This hub carries a glass code disc on the tail of a servo motor's shaft, runs at up to 6000 rpm at about 100 °C, and also has to clamp the rear bearing's inner ring against the shaft's shoulder. With the ring's rear face as zero, the 8.02 mm tail ends at 4 mm and has an M3 thread in its end, the disc (11.6 mm bore, 26 mm outside, 1 mm thick) must lie from 4.5 to 5.5 mm, and a circuit board with a 7 mm hole starts at 8 mm. The inner ring has a 12 mm bore and is 17.1 mm outside and the bearing's shield begins at 17.5 mm; a cup with a 19 mm hole is later passed over the hub, the disc is centred by its own track to a few micrometres before its glue sets, and 60,000 hubs are needed a year.

The disc needs a face that runs true, so the hub is turned from 6061-T6 bar, which is light and quick to cut.

Its front end is 16 mm across and bears only on the inner ring, 0.75 mm inside the bearing's shield. After 1 mm it widens to a flange of 18 mm, which supports the glass and passes the cup's hole with 0.5 mm all round. The 8 mm bore is a 0.02 mm press on the tail. Its floor lies at 4.4 mm, 0.4 mm beyond the tail's end, so the M3 screw pulls the hub against the bearing and not against the shaft.

The front end needs that width to grip enough of the ring. Its 0.3 mm chamfer leaves a face 15.4 mm across, and the ring's rounded corner, up to 0.6 mm, may reach 13.2 mm; on the 1.1 mm between them a screw pull of 1.5 kN presses with about 30 MPa, and 6061-T6 yields at about 275 MPa. A front end of 14 mm might bear on only 0.1 mm, where the same pull would press with about 360 MPa and crush the aluminium.

The disc's spigot is 11.4 mm. That leaves 0.1 mm all round for pushing the disc true on wet glue. The hub ends at 6 mm, which leaves 2 mm below the board for a low screw head.

The part in OpenSCAD (millimetres):

```openscad
// Encoder hub. z runs rearward from the motor's mounting face; the inner ring's rear face, the brief's zero, is at z = 75.

$fn = 96;

REAR_BEARING = [12, 28, 8, 17.1];
REAR_BEARING_Z = 67;
REAR_BEARING_END = REAR_BEARING_Z + REAR_BEARING[2];
TAIL_D = 8;
HUB_D = 16;  // reaches past the inner ring's rounded corner, but not to the bearing's shield
HUB_FLANGE_D = 18;
HUB_FLANGE_T = 3.5;
HUB_FLOOR = 79.4;
HUB_END = 81;
DISC_D = [11.6, 26];
DISC_Z = 79.5;
DISC_FLOAT = 0.1;  // room to centre the disc by its track
CLEARANCE_3 = 3.4;

DISC_SEAT_R = DISC_D[0] / 2 - DISC_FLOAT;

// Half of the hub's section, from [radius, z] corners.
HUB_FRONT = [
    [HUB_D / 2 - 0.3, REAR_BEARING_END],
    [HUB_D / 2, REAR_BEARING_END + 0.3],
    [HUB_D / 2, DISC_Z - HUB_FLANGE_T],
    [HUB_FLANGE_D / 2, DISC_Z - HUB_FLANGE_T]
];
HUB_REAR = [
    [HUB_FLANGE_D / 2, DISC_Z],
    [DISC_SEAT_R, DISC_Z],
    [DISC_SEAT_R, HUB_END - 0.3],
    [DISC_SEAT_R - 0.3, HUB_END]
];
HUB_BORE = [
    [CLEARANCE_3 / 2, HUB_END],
    [CLEARANCE_3 / 2, HUB_FLOOR],
    [TAIL_D / 2, HUB_FLOOR],
    [TAIL_D / 2, REAR_BEARING_END + 0.3],
    [TAIL_D / 2 + 0.3, REAR_BEARING_END]
];

module hub() {
    rotate_extrude()
        polygon(concat(HUB_FRONT, HUB_REAR, HUB_BORE));
}

hub();
```
